This body joins the robot's shoulder to its elbow. Origin: shoulder axis, mid-plane; x forward, y left, z towards the elbow axis at z = 455.

- Shoulder: it turns between cheeks 121 mm apart. From the left come a plate with a 110 mm spigot, seated at y = 7.5, a reducer on it (138 mm flange, twelve M6 on a 125 mm circle) and a 112 × 145 × 14 seal. On the right sits a 100 × 125 × 13 bearing, its inner face at y = −45. A sprung zeroing pin in the right cheek feels for a 4 mm vee in the drum's face at (x, z) = (−12, 69).
- Elbow: separate cheeks bolt to faces at y = ±53, above z = 212, by M8 at (x, z) = (31, 327), (−45, 322), (21, 243), (−48, 243). Two 6 mm dowels place the left cheek, at (27, 283) and (−50, 283). The right one is centred by the elbow's bearing, and a 6 mm dowel at (27, 283) only keeps it from turning. An M4 earth screw sits at (−22, 328) on the right.
- The elbow housing sweeps radius 89, 104 wide. The forearm folds against the arm at both ends of travel, 156° forward and 120° back from straight.
- Rubber stops, 26 × 60 and 13 × 64, bed at (−21, 333) and (13, 353).

Twelve leads up to 5 mm run inside. Peak torque is 400 N m. Outside it is wiped daily. 500 a year.

A closed hollow for the leads, a drum full of bores and 500 a year call for a cored sand casting in A356, milled and painted.

The drum is 117 mm wide, 2 mm clear of each shoulder cheek. A ledge inside it carries plate and reducer, bored 110 for the spigot. The 145 mm seal bore opens to the left. The bearing's bore on the right is 0.012 mm tight. Three ribs across the drum feed metal to the rings round these bores while the casting freezes.

At the waist the flat sides are 8 mm thick in the middle. 400 N m on a box of about 104 × 112 mm gives only about 5 MPa, so stiffness matters more than strength.

The top ends in a hollow of radius 92, 3 mm clear of the elbow housing. Scoops on both sides of it make room for the folded forearm, and cast pockets hold the rubber stops. There is a window in each side face, and the leads leave by the right one.

The model, in build123d:

```python
"""Link arm. A2 is the shoulder axis, A3 the elbow axis, and A4 the axis on which the forearm rolls."""

import math
from bisect import bisect
from collections import namedtuple
from functools import cache
from build123d import *

LINK_LENGTH = 455
ARM_OFFSET = 35
RANGE = {"A1": (-170, 170), "A2": (-190, 45), "A3": (-120, 156), "A4": (-185, 185), "A5": (-120, 120), "A6": (-350, 350)}
X, Y, Z = Vector(1, 0, 0), Vector(0, 1, 0), Vector(0, 0, 1)
ELBOW = Vector(0, 0, LINK_LENGTH)  # A3 in the link arm
NOSE = Vector(0, 0, ARM_OFFSET)  # A4 in the elbow housing
STOCK = 2  # on cast faces that are machined
DRAFT = 1.5
CHAMFER = 0.4


def arc(centre, radius, first, last, count):
    """Points of an outline along a circle."""
    turns = [math.radians(first + (last - first) * k / (count - 1)) for k in range(count)]
    return tuple((centre[0] + radius * math.cos(t), centre[1] + radius * math.sin(t)) for t in turns)


LINK_SIDE = (*arc((0, 0), 84, 170, 380, 8), (65, 70), (50, 115), (42, 165), (40, 215), (43, 265), (50, 315), (60, 365), (69, 420), *arc((0, LINK_LENGTH), 71, 5, 175, 6), (-70, 410), (-65, 340), (-64, 270), (-64, 200), (-66, 130), (-73, 68))
LINK_HALF = ((-90, 58.5), (0, 58.5), (80, 58.5), (125, 56), (188, 56), (212, 58), (250, 66.5), (290, 79), (328, 89), (345, 90), (530, 90))  # half width along the link
LINK_WALL = 6
DRUM_RIB, DRUM_RIB_R, DRUM_RIB_TURNS = (30, 16), 76, (0, 90, 180)  # ribs that feed the rings of the A2 bearing and seal from the gear's ledge
CHEEK_IN = 53
CHEEK_FOOT = 212
CROTCH_R, TROUGH_R, TROUGH_HALF, TROUGH_LONG = 92, 56, 66, 220
TROUGHS = ((49.5, 6.5), (-41.5, -10))  # scoops that the arm folds into at either end of its range: the floor's z from the A4 axis over A3, and its slope
CREASE = ((345, 44), (290, 33), (240, 17), (190, 6), (140, 2.5), (100, 2), (50, 2), (-10, 2), (-88, 2))  # half width of the Y-shaped recess, which runs on round the drum
LOAD_BOSS_X = 79
PITCH = {2.5: 0.45, 3: 0.5, 4: 0.7, 5: 0.8, 6: 1, 8: 1.25, 10: 1.5, 12: 1, 16: 1, 20: 1}
WASHER = {4: (4.3, 8, 0.5), 5: (5.3, 10, 1), 8: (8.4, 16, 1.6), 10: (10.5, 20, 2)}  # ISO 7089; M4: DIN 6798 A
TIGHT = 0.012
TERMINAL = 0.8
GAUGE_VEE = 4
Gear = namedtuple("Gear", "od flange body length pcd count m out out_pcd out_count out_m bore spline shaft pilot proud")
GEAR_32 = Gear(138, 16, 112, 45, 125, 12, 6, 80, 54, 10, 8, 26, 81, 14, 96, 3)
BEARING_A2 = (100, 125, 13)


def seat(at, way, across=None):
    """A place whose z points along a way."""
    return Location(Plane(Vector(at), x_dir=(Z if abs(way.X) > 0.9 else X) if across is None else across, z_dir=way))


Bolts = namedtuple("Bolts", "spots way m length grip")  # spots: where the threads begin; way: toward the heads


def pattern(place, points, m, length, grip, z=0, side=1):
    return Bolts([(place * Pos(x, y, z)).position for x, y in points], place.z_axis.direction * side, m, length, grip)


def circle(pcd, count, start=0):
    return arc((0, 0), pcd / 2, start, start + 360, count + 1)[:-1]


def side_bolts(points, y, m, length, grip, place=Location()):
    """Screws along y, from points (x, z)."""
    return Bolts([(place * Pos(x, y, z)).position for x, z in points], Y * math.copysign(1, y), m, length, grip)


def earth_bolt(place):
    return pattern(place, [(0, 0)], 4, 8, TERMINAL + WASHER[4][2])


def gear_circle(gear):
    return circle(gear.pcd, gear.count)


A2_FACE = 59.5
A2_PLATE = 7
A2_LEDGE = 110
A2_GEAR = seat(Y * (A2_FACE - GEAR_32.length), Y)
A2_SEAT = A2_FACE - GEAR_32.length - A2_PLATE
A2_BEARING_Y = -45
A2_SEAL = (GEAR_32.body, 145, 14)
A2_SEAL_Y = LINK_HALF[0][1] - A2_SEAL[2]
A2_GAUGE = Vector(-12, 0, 69)  # from the axis, with the link arm upright
BUFFER_PLAY = 1
A2_GEAR_BOLTS = pattern(A2_GEAR, gear_circle(GEAR_32), 6, 35, A2_PLATE + GEAR_32.flange, -A2_PLATE)
CHEEK_UPPER, CHEEK_LOWER, CHEEK_DOWELS = ((31, 327), (-45, 322)), ((21, 243), (-48, 243)), ((27, 283), (-50, 283))
CHEEK_BOLTS = {side: (side_bolts(CHEEK_UPPER, side * CHEEK_IN, 8, 35, 22.6), side_bolts(CHEEK_LOWER, side * CHEEK_IN, 8, 20, 7.6)) for side in (1, -1)}
LINK_EARTH = seat((-22, -CHEEK_IN, 328), -Y)
A3_BUFFER = (26, 60, 20)
A3_FRONT_BUFFER = (13, 64, 21)
A3_BUFFER_SEATS = ((LOAD_BOSS_X, 60.5), (98.5, -64.5))  # x, and z from the A4 axis, at either end of the range


def ease(table, at):
    """The row of a table at a place, on a curve that never overshoots its rows."""
    at = min(max(at, table[0][0]), table[-1][0])
    k = min(bisect([row[0] for row in table], at), len(table) - 1) - 1
    rates = [[(v - u) / (b[0] - a[0]) for u, v in zip(a, b)] for a, b in zip(table, table[1:])]
    slopes = [rates[0], *([2 * p * q / (p + q) if p * q > 0 else 0 for p, q in zip(a, b)] for a, b in zip(rates, rates[1:])), rates[-1]]
    step = table[k + 1][0] - table[k][0]
    t = (at - table[k][0]) / step
    return [(1 + 2 * t) * (1 - t) ** 2 * a + t * (1 - t) ** 2 * step * p + t * t * (3 - 2 * t) * b + t * t * (t - 1) * step * q for a, b, p, q in zip(table[k], table[k + 1], slopes[k], slopes[k + 1])]


def blend(at, first, last):
    """0 at first, 1 at last, level at both."""
    t = min(max((at - first) / (last - first), 0), 1)
    return t * t * (3 - 2 * t)


def loop(points):
    return Wire([Edge.make_spline([Vector(p) for p in points], periodic=True, parameters=list(range(len(points) + 1)))])


@cache
def stations(outline, count=56):
    """Even points (x, z) round an anticlockwise side outline, each with its inward normal."""
    curve = Edge.make_spline([Vector(p) for p in outline], periodic=True)
    return [(curve @ (k / count), Z.cross(curve % (k / count))) for k in range(count)]


def cushion(outline, middle, height, edge, foot=0, inset=0, crown=0, both=False, rings=20):
    """A side outline that rises with draft from y = foot, through a round edge, to the surface y = height(x, z)."""
    steps = (0, 0.03, 0.09, 0.18, 0.3, 0.43, 0.56, 0.68, 0.78, 0.86, 0.92, 0.965)
    flank, top = [[] for _ in range(len(steps) + 6)], [[] for _ in range(rings + 1)]
    rises = [height(*tuple(p + n * (inset + 1))[:2]) - foot for p, n in stations(outline)]
    for (p, n), rise in zip(stations(outline), rises):
        p, r, bulge = p + n * inset, edge * rise / max(rises), crown * rise / max(rises)
        lean = (rise - r) * math.tan(math.radians(DRAFT))
        for k, ring in enumerate(flank[-6:]):
            q = p + n * (lean + bulge + r * (1 - math.cos(k * math.pi / 10)) + r * k / 100)
            ring.append(Vector(q.X, height(q.X, q.Y) - r * (1 - math.sin(k * math.pi / 10)), q.Y))
        for t, ring in zip(steps, flank):
            s = p + n * (lean * t + bulge * t * t)
            ring.append(Vector(s.X, foot + (flank[-6][-1].Y - foot) * t, s.Y))
        for k, ring in enumerate(top):
            s = q + (Vector(middle) - q) * 0.98 * k / rings
            ring.append(Vector(s.X, height(*middle) if k == rings else height(s.X, s.Y), s.Y))
    level = max(abs(v.Y - top[-1][0].Y) for ring in top for v in ring) < 1e-6
    faces = []
    for side in (1, -1) if both else (1,):
        bands = [[loop([(v.X, side * v.Y, v.Z) for v in ring]) for ring in band] for band in ([flank] if level else [flank, top])]
        faces += [*(face for band in bands for face in Shell.make_loft(band).faces()), Face(bands[-1][-1])]
    return Solid(Shell(faces if both else [*faces, Face(loop(flank[0]))])).fix()


def slab(outline, half, inset=0):
    """A side outline drawn out to both sides of y = 0, with draft and round edges."""
    return cushion(outline, (0, 0), lambda x, z: half, 4, inset=inset, both=True)


def block(x, y, z):
    """A box between two x, two y and two z."""
    return Solid.make_box(*(abs(b - a) for a, b in (x, y, z)), Plane((min(x), min(y), min(z))))


def rod(at, way, d, first, last, taper=0):
    """A cylinder along a way through a point; with a taper it narrows from first to last."""
    plane = Plane(Vector(at) + way * first, z_dir=way * (last - first))
    high = abs(last - first)
    return Solid.make_cone(d / 2, d / 2 - high * math.tan(math.radians(taper)), high, plane) if taper else Solid.make_cylinder(d / 2, high, plane)


def prism(corners, half, radius=0):
    """An anticlockwise side polygon drawn out to both sides of y = 0, with draft."""
    face = Face(Wire.make_polygon([corner[:2] for corner in corners]))
    for x, z, r in ((*corner, radius)[:3] for corner in corners):
        if r:
            face = face.fillet_2d(r, [face.vertices().sort_by_distance((x, z, 0))[0]])
    right = Solid.extrude_taper(face, Z * half, DRAFT)
    return one(right.fuse(right.mirror(Plane.XY))).rotate(Axis.X, 90)


def bounds(y, x=(-500, 500), z=(-500, 700)):
    """A drafted box whose sides have these places at that distance from y = 0."""
    (back, front), (low, high) = ([end + side * y * math.tan(math.radians(DRAFT)) for end, side in zip(ends, (-1, 1))] for ends in (x, z))
    return prism(((back, low), (front, low), (front, high), (back, high)), 200)


def one(shape):
    """The main solid of a boolean's result."""
    return max(shape.solids(), key=lambda solid: solid.volume)


def beyond(side, y, x=(-400, 400), z=(-400, 650)):
    return block(x, (side * y, side * 190), z)


def rebates(y, far, **kept):
    """The steps that are cast into both sides for covers or cheeks."""
    return [one(beyond(side, y) - bounds(far, **{axis: (-500, end) for axis, end in kept.items()})) for side in (1, -1)]


def link_height(x, z):
    return ease(LINK_HALF, z)[1] - 3 * (max(abs(x + 10) - 8, 0) / 42) ** 2 * blend(z, 60, 140) * blend(z, 370, 310)


@cache
def link_skin():
    """Drum, waist and fork in one; the link arm and its two cheeks are cut from it."""
    return cushion(LINK_SIDE, (-10, 150), link_height, 8, crown=2.5, both=True, rings=32)


def elbow_frame(angle):
    return Pos(ELBOW) * Rot(0, angle - 90, 0)


A3_BUFFERS_AT = [elbow_frame(angle) * seat(NOSE + Vector(x, 0, z), Z * -math.copysign(1, z)) for angle, (x, z) in zip(RANGE["A3"], A3_BUFFER_SEATS)]


def buffer_pockets(places, size):
    return [tray(place, [s + 2 * BUFFER_PLAY for s in size[:2]], 3, size[2]) for place in places]


def buffer_beds(places, size, rim, thick):
    """The thickened wall under and round the pockets."""
    return [tray(place * Pos(0, 0, -thick), [s + 2 * rim for s in size[:2]], 5, thick + size[2]) for place in places]


def trough(z, slope):
    """A scoop with a round floor and flanks at 45 degrees, which the forearm's corners clear at any angle of A4."""
    floor = arc((0, TROUGH_R), TROUGH_R, 225, 315, 3)
    top = floor[2][1] + TROUGH_HALF - floor[2][0]
    flanks = (floor[2], (TROUGH_HALF, top), (0, top + TROUGH_HALF), (-TROUGH_HALF, top), floor[0])
    section = Face(Wire([Edge.make_three_point_arc(*floor), *map(Edge.make_line, flanks, flanks[1:])]))
    return Solid.extrude(section, Z * TROUGH_LONG).moved(seat(NOSE + Z * z, X.rotate(Axis.Y, -slope), Y * math.copysign(1, -z)))


@cache
def link_crotch():
    """What the elbow housing sweeps between the cheeks, and the Y-shaped recess that runs down from it."""
    cuts = [rod(ELBOW, Y, 2 * CROTCH_R, -60, 60), *(trough(*floor).moved(elbow_frame(angle)) for angle, floor in zip(RANGE["A3"], TROUGHS))]
    sides = [Edge.make_spline([Vector(20, side * wide, z) for z, wide in CREASE]) for side in (1, -1)]
    wedge = Solid.extrude(Face(Wire([*sides, *(Edge.make_line(sides[0] @ t, sides[1] @ t) for t in (0, 1))])), X * 72)
    step = buffer_pockets([A3_BUFFERS_AT[1] * Pos(-A3_FRONT_BUFFER[0] / 2, 0)], (2 * A3_FRONT_BUFFER[0], *A3_FRONT_BUFFER[1:]))  # the front pocket runs out over the ridge
    return [*cuts, *buffer_pockets(A3_BUFFERS_AT[:1], A3_BUFFER), *step, one(wedge - slab(LINK_SIDE, 60, 2.2))]


Cut = namedtuple("Cut", "kind spots way d depth more", defaults=(0,))  # spots: the mouths; way: out of the metal


def tapped(bolts, through=0):
    """The threads of a set of screws; more is the depth of the tap drill."""
    pitch = PITCH[bolts.m]
    depth = through + 2 * pitch if through else round(bolts.length - bolts.grip + 2 * pitch, 1)
    return Cut("tap", bolts.spots, bolts.way, bolts.m, depth, depth + 2 * pitch)


def bored(at, way, d, mouth, floor, cored, fit=True):
    """A bore from mouth to floor, measured along the way from a point; more is the hole that is there before. A fit has a lead-in."""
    return Cut("fit" if fit else "bore", [Vector(at) + way * mouth], way, d, mouth - floor, cored)


def gauge_vee(point, way):
    return Cut("vee", [point], way, GAUGE_VEE, GAUGE_VEE / 2)


def machine(cuts):
    """Takes holes, threads and bores out of the part that is being built."""
    tools = []
    for cut in cuts:
        for spot in cut.spots:
            steps = [(cut.d / 2, 0), (cut.d / 2, -cut.depth)]
            if cut.kind == "fit":
                steps = [(cut.d / 2 + 2 * CHAMFER, CHAMFER), (cut.d / 2, -CHAMFER), steps[1]]
            if cut.kind == "vee":
                steps = [(cut.d / 2 + 1, 1), (0.1, 0.1 - cut.depth)]
            if cut.kind == "tap":
                steps += [((cut.d - PITCH[cut.d]) / 2, -depth) for depth in (cut.depth, cut.more)]
            profile = Face(Wire.make_polygon([(r, 0, z) for r, z in [(0, steps[0][1]), *steps, (0, steps[-1][1])]]))
            tools.append(Solid.revolve(profile, 360, Axis.Z).moved(seat(spot, cut.way) * Rot(0, 0, 17)))
    add(tools, mode=Mode.SUBTRACT)


def tray(place, size, radius, high, taper=0):
    """A block with round upright corners that stands on a place; with a taper it narrows upward."""
    face = Face.make_rect(*size)
    face = face.fillet_2d(radius, face.vertices())
    return (Solid.extrude_taper(face, Z * high, taper) if taper else Solid.extrude(face, Z * high)).moved(place)


def dowel_holes(side, way):
    return Cut("ream", [Vector(x, side * CHEEK_IN, z) for x, z in CHEEK_DOWELS[:2 if side > 0 else 1]], Y * side * way, 6, 8.5 - way / 2)


LINK_CUTS = [
    bored((0, 0, 0), Y, A2_SEAL[1], LINK_HALF[0][1], A2_SEAL_Y, GEAR_32.od),
    bored((0, 0, 0), Y, GEAR_32.od + 2, A2_SEAT + STOCK + 1, A2_SEAT, A2_LEDGE - 2 * STOCK, fit=False),
    bored((0, 0, 0), Y, A2_LEDGE, A2_SEAT, -13, A2_LEDGE - 2 * STOCK),
    tapped(A2_GEAR_BOLTS),
    bored((0, 0, 0), -Y, BEARING_A2[1] - TIGHT, LINK_HALF[0][1], -A2_BEARING_Y, 116),
    gauge_vee(A2_GAUGE - Y * LINK_HALF[0][1], -Y), tapped(earth_bolt(LINK_EARTH)),
    *[cut for side in (1, -1) for cut in (*map(tapped, CHEEK_BOLTS[side]), dowel_holes(side, 1))],
]


@cache
def link_room():
    """The hollow from the drum up to the crotch, with the ledge for the A2 drive"""
    hollow = slab(LINK_SIDE, 48, LINK_WALL + 1) & prism(((-120, -120), (128, -120), (17, 334), (-10, 334), (-120, 254)), 60)
    lands = [beyond(side, y, x, (z, 400)) for side in (1, -1) for y, x, z in ((46, (-99, 99), 200), (31, (-99, -37), 230), (31, (12, 99), 230))]
    rings = [rod((0, 0, 0), Y, 160, *ends) for ends in ((-60, A2_BEARING_Y + 4), (-12, A2_SEAT + STOCK), (A2_SEAL_Y - 3, 60))]
    ribs = [tray(Rot(0, turn, 0) * seat((DRUM_RIB_R, A2_SEAL_Y, 0), -Y), DRUM_RIB, 4, A2_SEAL_Y - A2_BEARING_Y) for turn in DRUM_RIB_TURNS]
    hollow = one(hollow.cut(*lands, *buffer_beds(A3_BUFFERS_AT[:1], A3_BUFFER, 6, 7), *rings, *ribs))
    mouths = [rod((0, 0, 0), Y, GEAR_32.od + 5, A2_SEAT + STOCK, 80, DRAFT), rod((0, 0, 0), Y, A2_LEDGE - 2 * STOCK, -20, 20), rod((0, 0, 0), -Y, 118, 35, 80, DRAFT)]
    return one(hollow.fuse(*mouths, *[tray(seat((-12, side * 40, 288), Y * side), (38, 54), 8, 35, 2) for side in (1, -1)]))


@cache
def link_blank():
    return one(link_skin().cut(*rebates(CHEEK_IN + STOCK, CHEEK_IN, z=CHEEK_FOOT + STOCK)))


@cache
def link_casting():
    return one(one(link_blank().cut(*link_crotch())) - link_room())


with BuildPart() as link:
    add(link_casting())
    add([beyond(side, CHEEK_IN, z=(CHEEK_FOOT, 600)) for side in (1, -1)], mode=Mode.SUBTRACT)
    machine(LINK_CUTS)

result = link.part
```
